Design the pivot between crank and link in a 1000 V disconnector. The crank is a fork of two steel cheeks, each 2.5 mm thick and 3.2 mm apart, with a 2.5 mm link between them. All three have 6.2 mm holes.

Space is tight. Measured from the link's middle plane, live copper plates begin 15 mm away on both sides, and 8 mm of air must remain. The pivot's axis also passes 8 mm from the mounting panel.

It turns through part of a circle at each switching, a few times a year, in cabinet air. The worst load comes from the link, when an outer pole sticks closed and someone pulls the handle with 250 N. The crank is then near dead centre and could put some 9,000 N on one link, but the link folds first, at 6,200 N at most. It is of S355, and where it passes round the shaft it is 17.5 mm deep and lies 21 mm off the line between its eyes. A fitter should be able to take it out with hand tools. Each switch has two links, which makes 10,000 pivots a year.

The live plates leave 15 − 8 = 7 mm on each side of the link's middle, and the fork already takes 4.1 mm of that. So the head is only 1.5 mm high and ends at 5.6 mm, and the far end, with its clip, stops at 6.6 mm.

A headed pin with a spring clip comes out with a screwdriver. Cold heading forms the 9 mm head in one blow with hardly any waste, and C10C is made for it. The clip's groove, 5 mm in diameter and 0.75 mm wide, is rolled and takes a standard clip 0.7 mm thick. It starts 8.7 mm from the head; the fork measures 8.2 mm, so 0.5 mm of play lets the joint turn freely.

At the highest strength of S355 sheet, 680 MPa, the link folds at 680 x 2.5 x 17.5² / 4 / 21 = 6,200 N. The 6 mm shank is cut at two planes: 6,200 / (2 x 28.3) = 110 MPa, which this steel still bears. The link is the weak spot: as it folds, the handle moves on while the blades stay closed. The 250 N pull is enough to fold it, so the link must be made to bear the 9,000 N before any switch is built. The pin will then carry 9,000 / (2 x 28.3) = 159 MPa, and must be checked again for that load, in bending too. The head keeps 3.5 mm off the panel, and the 11 mm clip 2.5 mm. A 0.4 mm chamfer leads the pin in, and it is zinc plated.

The part in CadQuery (millimetres):

```python
"""Link pin. Z = 0 is under the head, 4.1 mm from the link's middle plane; the shank points up."""

import cadquery as cq

PIN_D = 6
PIN_HEAD = (9, 1.5)
PIN_GRIP = 8.7
PIN_GROOVE = (5, 0.75)
PIN_LENGTH = 10.7

head_d, head_t = PIN_HEAD
r, neck, groove_end = PIN_D / 2, PIN_GROOVE[0] / 2, PIN_GRIP + PIN_GROOVE[1]
pin = (
    cq.Workplane("XZ")
    # groove for a DIN 6799 clip 5
    .polyline([(0, -head_t), (head_d / 2, -head_t), (head_d / 2, 0), (r, 0), (r, PIN_GRIP), (neck, PIN_GRIP), (neck, groove_end),
               (r, groove_end), (r, PIN_LENGTH - 0.4), (r - 0.4, PIN_LENGTH), (0, PIN_LENGTH)])
    .close()
    .revolve(360, (0, 0, 0), (0, 1, 0))
)

result = pin
```
